A 19 g lithium pouch pack, 12 mm thick, must stay put on the flat plastic floor of a tray in a robot that pupils carry about, yet come out when it is worn. The pack's underside is flat over 27 mm of its length and 25 mm wide with 1.2 mm rounded edges; from the tray's floor to the lid there are 14.3 mm, of which at least a tenth of the pack's thickness must stay free above it for swelling. The tray and the pack both vary a little in flatness, and 5,000 robots are built a year.

Foam tape with adhesive on both sides holds the pack without straps or pressure on the cells, and evens out small faults in flatness. It is die cut from the roll.

The side toward the tray has ordinary adhesive, and the side toward the pack a removable one, over the whole 20 × 24 mm. With ordinary adhesive on both sides the worn pack wouldn't come out safely: at about 0.3 N/mm² the tape's 20 × 24 = 480 mm² would hold against a straight pull of some 140 N, and a lithium pouch that is pried or bent can catch fire. The removable adhesive is chosen for about 0.05 N/mm²: it holds 480 × 0.05 = 24 N, over a hundred times the pack's weight of 0.19 N, and lets go at less when the pack is lifted from one side. The pack is eased off by hand, never with a blade; the tape stays on the tray, and is peeled off and renewed with the pack.

At 0.5 mm it leaves 14.3 − 0.5 − 12 = 1.8 mm above the pack, 15% of its thickness, against the tenth that is asked.

The piece is 20 × 24 mm. The pack's flat underside is 25 − 2 × 1.2 = 22.6 mm wide and 27 mm long, so 1.3 mm at the sides and 1.5 mm at the ends are left for placing by hand, and the tape never reaches the rounded edges. Corners of 2 mm keep it from lifting there.

The model, in build123d:

```python
"""Battery tape: ordinary adhesive below, toward the tray, and removable adhesive on top, toward the pack."""

from build123d import *

TAPE_W, TAPE_L, TAPE_R, TAPE_T = 20, 24, 2, 0.5

with BuildPart() as tape:
    with BuildSketch():
        RectangleRounded(TAPE_W, TAPE_L, TAPE_R)
    extrude(amount=TAPE_T)

result = tape.part
```
